- Carries a toothed drive belt at the end of its loop in a measuring machine. The same part serves three places.
- Belt: HTD 5M, 9 mm wide, 20 teeth to a turn. It loads the pulley with up to 700 N: the drive pulls with 320 N at its peak, and at the far end of the loop both runs of the belt carry that and the some 30 N that keep the slack run taut.
- Turns on two ball bearings, 8 x 16 x 5 mm, on a fixed axle.
- In one place it also carries a large belt wheel, 11 mm wide with a 24.06 mm bore, lying 7 to 18 mm from the belt's centre plane. The wheel is bonded on and locked by a set screw.
- A guard leaves room for 39 mm across and 29 mm along the axle.
- Needed: 450 a year.

One part for three places means it always has the hub for the large wheel: 24 mm across and 12 mm long. Next come a 2 mm flange, a 10 mm toothed face for the 9 mm belt, and a 2 mm spigot, 26 mm in all.

The bearings sit in 15.99 mm seats, 5 mm deep, one at each end. The belt's centre is 19 mm from the hub end, so its pull falls between them. A 14 mm bore in the middle leaves a shoulder for each outer ring.

Only one flange is solid. The other end stays open so that the teeth can be milled from there. The spigot is 22 mm across, below the 26.3 mm tooth roots, so the cutter runs out freely, and a loose flange fits on it afterwards. Aluminium 6061 keeps the turning mass low, and bar is turned, bored and then milled.

The part in build123d (millimetres):

```python
"""Idler pulley. Toothed pulley on two bearings. In one of its three places a large belt wheel sits on its hub.
The hub's end is z = 0, and the belt's centre plane is z = 19."""

from build123d import *

TEETH = 20
PULLEY_R = 15.35
TOOTH_W, TOOTH_DEEP = 3.1, 2.2
FLANGE_D, FLANGE_T, FACE_W, HUB_D, HUB_L, SPIGOT_D = 36, 2, 10, 24, 12, 22
IDLER_L = HUB_L + 2 * FLANGE_T + FACE_W
SEAT_D = 15.99
SEAT_L = 5
SEAT_STEP = 14
Z = Vector(0, 0, 1)


def size(span):
    return span[1] - span[0]


def turned(points, mode=Mode.ADD):
    """A profile of (radius, z) revolved about z."""
    with BuildSketch(Plane.XZ) as profile:
        Polygon(*[p for p, q in zip(points, points[1:] + points[:1]) if p != q], align=None)
    revolve(profile.sketch, Axis.Z, mode=mode)


def grooves(count, radius, width, deep, span):
    """The round-bottomed grooves of a toothed pulley."""
    with BuildSketch(Plane.XY.offset(span[0])) as gaps:
        with PolarLocations(radius - deep + width, count):
            SlotOverall(2 * width, width)
    extrude(gaps.sketch, size(span), dir=Z, mode=Mode.SUBTRACT)


def spigot(z):
    """The end of a pulley, which takes its second flange."""
    return [(PULLEY_R, z), (SPIGOT_D / 2, z), (SPIGOT_D / 2, z + FLANGE_T)]


teeth, seat, step, hub = HUB_L + FLANGE_T, SEAT_D / 2, SEAT_STEP / 2, HUB_D / 2
with BuildPart() as pulley:
    turned([(seat + 0.3, 0), (hub - 0.5, 0), (hub, 0.5), (hub, HUB_L), (FLANGE_D / 2, HUB_L), (FLANGE_D / 2, teeth), (PULLEY_R, teeth), *spigot(teeth + FACE_W),
            (seat + 0.3, IDLER_L), (seat, IDLER_L - 0.3), (seat, IDLER_L - SEAT_L), (step, IDLER_L - SEAT_L), (step, SEAT_L), (seat, SEAT_L), (seat, 0.3)])
    grooves(TEETH, PULLEY_R, TOOTH_W, TOOTH_DEEP, (teeth, IDLER_L))

result = pulley.part
```
